The foot of an instrument post, to be bolted to a truck's roof plate so that the finished post can be fitted or exchanged in one go. The post is a steel tube, 80 mm in x by 240 mm in y, with a 4 mm wall and 8 mm corners.

From the tube's centre:
- The roof plate has M8 threads at (±50, ±142).
- Cables come up through a slot in the roof, 50 x 160 mm with 20 mm corners.
- The screws go in from above, beside the standing tube; their heads are 13 mm across.
- The post and its equipment weigh about 30 kg, and people lean on it with 300 N about 620 mm up.

Quantity 200 a year, indoor use.

Leaning gives 186 Nm. Along x, where the screws are only 100 mm apart, that pulls each of two screws with 0.93 kN. The screw stands about 27 mm from the tube's rounded corner, so a strip 40 mm wide and 8 mm thick sees roughly 0.93 kN x 27 / 427 mm³ = 60 MPa. Mild steel S235 at 8 mm is enough.

The piece is a laser-cut rectangle of 132 x 320 mm with 10 mm corners, and the tube is welded on top. It reaches 16 to 18 mm past the screw centres, so each head sits fully on the plate. The 9 mm holes give M8 screws half a millimetre all round to find the roof's threads after welding.

The middle has the same 50 x 160 mm slot as the roof, so cables meet no step. The slot lies inside the tube's walls and leaves the weld seat whole.

CAD program (FreeCAD, mm):

```python
"""Post flange, drawn in the truck's coordinates: the tube's centre is at x = -412, y = 0, and the plate's underside lies on the roof at z = 1278."""

import FreeCAD as App
import Part
from FreeCAD import Vector

SIDES = (-1, 1)
CLEARANCE = {3: 3.4, 4: 4.5, 5: 5.5, 6: 6.6, 8: 9, 10: 11, 12: 13.5, 16: 17.5}
ROOF_Z, ROOF_T = 1270, 8
ROOF_TOP = ROOF_Z + ROOF_T
POST_X = (-452, -372)
POST_HALF = 120
POST_MID = sum(POST_X) / 2


def grid(across, along):
    return [(i * across / 2, j * along / 2) for i in SIDES for j in SIDES]


POST_SCREWS = [Vector(POST_MID + x, y, ROOF_TOP + ROOF_T) for x, y in grid(100, 2 * POST_HALF + 44)]


def patch(u0, u1, v0, v1, radius):
    """A plate on the roof with rounded corners, by its edges."""
    box = Part.makeBox(u1 - u0, v1 - v0, ROOF_T, Vector(u0, v0, ROOF_TOP))
    corners = [e for e in box.Edges if e.BoundBox.ZLength > ROOF_T / 2]
    return box.makeFillet(radius, corners)


def clear(size, depth, screws):
    """Clearance holes under the heads of screws."""
    return [Part.makeCylinder(CLEARANCE[size] / 2, depth + 1, p - Vector(0, 0, depth)) for p in screws]


def post_way():
    return patch(POST_MID - 25, POST_MID + 25, -80, 80, 20)


flange = patch(POST_MID - 66, POST_MID + 66, -POST_HALF - 40, POST_HALF + 40, 10)
flange = flange.cut(post_way())
for hole in clear(8, ROOF_T, POST_SCREWS):
    flange = flange.cut(hole)

result = flange
Part.show(result)
```
